Design one blade of a two-bladed rotor that turns anticlockwise seen from above. It belongs to a beginner's toy drone, so it will hit furniture and must fold away rather than break.

The blade swings on an upright post, 2.4 mm in diameter, 6.2 mm from the rotor's axis. Above and below, flat faces 2.2 mm apart guide it. Take the post's axis and the middle of that gap as datum. The arm's pod lies 6.5 mm below. The nearest other rotor has its axis 152 mm away and the same diameter as yours.

At 7,000 rpm the pair should lift about 0.39 N for 4.3 mN m. Hover, at 5,900 rpm, decides the flight time. The drive is matched to a rotor about 120 mm across.

We need 1.2 million of this hand a year.

Polypropylene bends and springs back where a stiffer plastic would snap, and it is light. Injection moulding forms the twist at no extra cost.

The blade reaches 54 mm from its post, so the rotor measures 2 x 60.2 = 120 mm and its tips stay 31 mm from the next rotor's. Seen from above, the blade is widest, 13.7 mm, at 14 mm out, and narrows to about 7 mm at the tip. Air meets the faster outer part at a flatter angle, so the pitch falls from 18 degrees at the widest point to about 8 at the tip. The section is cambered, about 1 mm thick in the middle and 0.6 mm at the edges.

The root is a flat pad, 2 mm thick, with 0.1 mm of play above and below. Its 2.6 mm eye turns freely on the post. Round it, 1.6 mm of plastic takes the outward pull: about 8 N over 2 x 1.6 x 2 mm² is 1.3 MPa. The trailing edge hangs 3.4 mm down, clear of the pod.

The model, in CadQuery:

```python
"""Blade CCW."""

import cadquery as cq

BLADE_POST = 2.4
EYE_T = 2
EYE_D = 5.8
BLADE_L = 54
BLADE_TIP_R = 2.4
PAD_WIDE_TO = 6
PAD_POINT = 11
BLADE_ROOT = [(2, 1.8, -1.8, 0, 0, 1.3, 0.05), (6, 4.3, -4.5, 0.3, -0.6, 1.3, 0.1),
              (10, 5.7, -6.3, 1.0, -2.0, 1.2, 0.5), (14, 5.9, -7.8, 1.4, -3.1, 1.1, 0.8)]
BLADE_SPAN = [BLADE_ROOT[-1], (24, 5.6, -7.1, 0.9, -2.8, 1.05, 0.8), (34, 5.1, -6.1, 0.2, -2.5, 1.0, 0.7),
              (44, 4.4, -4.9, -0.6, -2.4, 0.95, 0.5), (55, 3.4, -3.4, -1.6, -2.6, 0.9, 0.3)]
BLADE_EDGE = 0.6


def blade_line(row, side):
    """Three points (y, z) on the upper (1) or lower (-1) side of a blade's section."""
    x, lead, trail, high, low, thick, camber = row
    edge = side * BLADE_EDGE / 2
    return [(lead, high + edge), ((lead + trail) / 2, (high + low) / 2 + camber + side * thick / 2), (trail, low + edge)]


def blade_section(row):
    top, bottom = blade_line(row, 1), blade_line(row, -1)
    return (
        cq.Workplane("YZ", origin=(row[0], 0, 0))
        .moveTo(*top[0])
        .threePointArc(top[1], top[2])
        .lineTo(*bottom[2])
        .threePointArc(bottom[1], bottom[0])
        .close()
        .val()
    )


root, span = [cq.Solid.makeLoft([blade_section(row) for row in rows]) for rows in (BLADE_ROOT, BLADE_SPAN)]

tip = BLADE_SPAN[-1][1] + 0.05
plan = (
    cq.Workplane("XY", origin=(0, 0, -6))
    .polyline([(-5, -14), (BLADE_L - 6, -14), (BLADE_L - 6, -tip - 1.3), (BLADE_L, -tip + 0.15), (BLADE_L, tip - 0.15),
               (BLADE_L - 6, tip + 1.1), (BLADE_L - 6, 14), (-5, 14)])
    .close()
    .extrude(12)
    .edges("|Z and >X")
    .fillet(BLADE_TIP_R)
)

# the pointed root pad with its eye
pad = (
    cq.Workplane("XY", origin=(0, 0, -EYE_T / 2))
    .moveTo(0, -EYE_D / 2)
    .lineTo(PAD_WIDE_TO, -EYE_D / 2)
    .lineTo(PAD_POINT, 0)
    .lineTo(PAD_WIDE_TO, EYE_D / 2)
    .lineTo(0, EYE_D / 2)
    .threePointArc((-EYE_D / 2, 0), (0, -EYE_D / 2))
    .close()
    .extrude(EYE_T)
    .edges("|Z")
    .edges(cq.selectors.BoxSelector((PAD_WIDE_TO - 1, -EYE_D, -EYE_T), (PAD_WIDE_TO + 1, EYE_D, EYE_T)))
    .fillet(7)
    .edges("|Z and >X")
    .fillet(1.4)
)
post = cq.Workplane("XY").circle(BLADE_POST / 2 + 0.1).extrude(EYE_T, both=True)

result = cq.Workplane(obj=root).union(cq.Workplane(obj=span)).intersect(plan).union(pad).cut(post)
```
